The housing of a funnel's outlet valve: a tapered glass plug turns in it and opens or shuts the liquid path. Origin: where the plug's axis crosses the upright flow axis.

The plug is borosilicate 3.3 with a 1:10 taper, 13 mm across at the origin and wider to the front. Its taper runs from 12 mm behind to 16.5 mm in front, and its cross bore is 2 mm. Along its axis it may sit up to 0.5 mm off. A 2 N spring draws it rearward and bears, through a 14 mm washer, on the housing's rear face 15 mm behind the origin. Turning takes up to 0.15 N m.

Glass tubes, 10 mm outside with 5 mm bore, meet the housing 18 mm above and below the origin, permanently. It must seal against vacuum with grease, from -20 to 150 °C, with solvents and acid. 400 a year.

The plug and tubes are borosilicate 3.3. The same glass here lets the seat grow with the plug and lets the stems fuse to the tubes. The barrel is tooled from heavy tube on the lathe and the stems are sealed on. The seat is ground and lapped with its own plug once all the flame work is annealed.

The seat runs right through, 11.5 mm at the rear to 14.5 mm at the front, 30 mm long. The plug's taper stands 1.5 mm out in front and stops 3 mm short of the rear face, so it has room to sink with wear before it meets the washer.

The ports are 3 mm for a 2 mm bore, which covers the 0.5 mm offset. They widen to 5 mm at the stem ends to match the tubes.

The wall is nearly 3 mm around the seat, and a thicker rim guards each end. The rear rim is 20 mm across. Inside its rounded edge it gives the 14 mm washer a flat face to run on.

The model, in FreeCAD:

```python
"""Outlet barrel. X points up the flow axis, Z to the front along the plug's axis."""

import math

import FreeCAD as App
import Part
from FreeCAD import Vector

TAPER = 1 / 20  # 1:10 on the diameter, as on the plug
BORE_R = 2.5
SEAT_R, BARREL_END = 6.5, 15  # the seat narrows from 14.5 to 11.5 over 30
FRONT_RIM_R, REAR_RIM_R = 11, 10
STEM_R, STEM_ROOT, STEM_WAIST, STEM_L, STEM_SEAL_R = 5, 7, 12, 18, 1
STEM_SIDES = (Vector(1, 0, 0), Vector(-1, 0, 0))
STEM_PORT_R = 1.5


def seat(z):
    """The point of the stopcock's taper at z."""
    return SEAT_R + z * TAPER, z


BARREL = [(REAR_RIM_R, -BARREL_END, 1.5), (REAR_RIM_R, -11.2, 1.5), (8.8, -10, 1.5), (9.9, 9.7, 1.5),
          (FRONT_RIM_R, 11, 1.8), (FRONT_RIM_R, BARREL_END, 2)]
BARREL_SEAT = [(*seat(-BARREL_END), 0.3), (*seat(BARREL_END), 0.5)]


def rounded(outline):
    """A closed outline of (r, z, corner radius) as a face in the YZ plane."""
    points = [Vector(0, r, z) for r, z, radius in outline]
    arcs = []
    for i, corner in enumerate(points):
        radius = outline[i][2]
        back = (points[i - 1] - corner).normalize()
        ahead = (points[(i + 1) % len(points)] - corner).normalize()
        half = back.getAngle(ahead) / 2
        reach = radius / math.tan(half)
        middle = (back + ahead).normalize() * (radius / math.sin(half) - radius)
        arcs.append((corner + back * reach, corner + middle, corner + ahead * reach))
    edges = []
    for arc, following in zip(arcs, arcs[1:] + arcs[:1]):
        edges.append(Part.Arc(*arc).toShape())
        edges.append(Part.LineSegment(arc[2], following[0]).toShape())
    return Part.Face(Part.Wire(edges))


def turned(outline):
    """A closed outline revolved about the Z axis."""
    return rounded(outline).revolve(Vector(0, 0, 0), Vector(0, 0, 1), 360)


def seams(part):
    """The edges along which branches run into a wall."""
    return [e for e in part.Edges if isinstance(e.Curve, Part.BSplineCurve)]


part = turned(BARREL + BARREL_SEAT[::-1])
part = part.fuse([Part.makeCylinder(STEM_R, STEM_L - STEM_ROOT, side * STEM_ROOT, side)
                  for side in STEM_SIDES]).removeSplitter()
part = part.makeFillet(STEM_SEAL_R, seams(part))

for side in STEM_SIDES:
    part = part.cut(Part.makeCylinder(STEM_PORT_R, STEM_WAIST, Vector(0, 0, 0), side))
    part = part.cut(Part.makeCone(STEM_PORT_R, BORE_R, STEM_L - STEM_WAIST, side * STEM_WAIST, side))

result = part
Part.show(result)
```
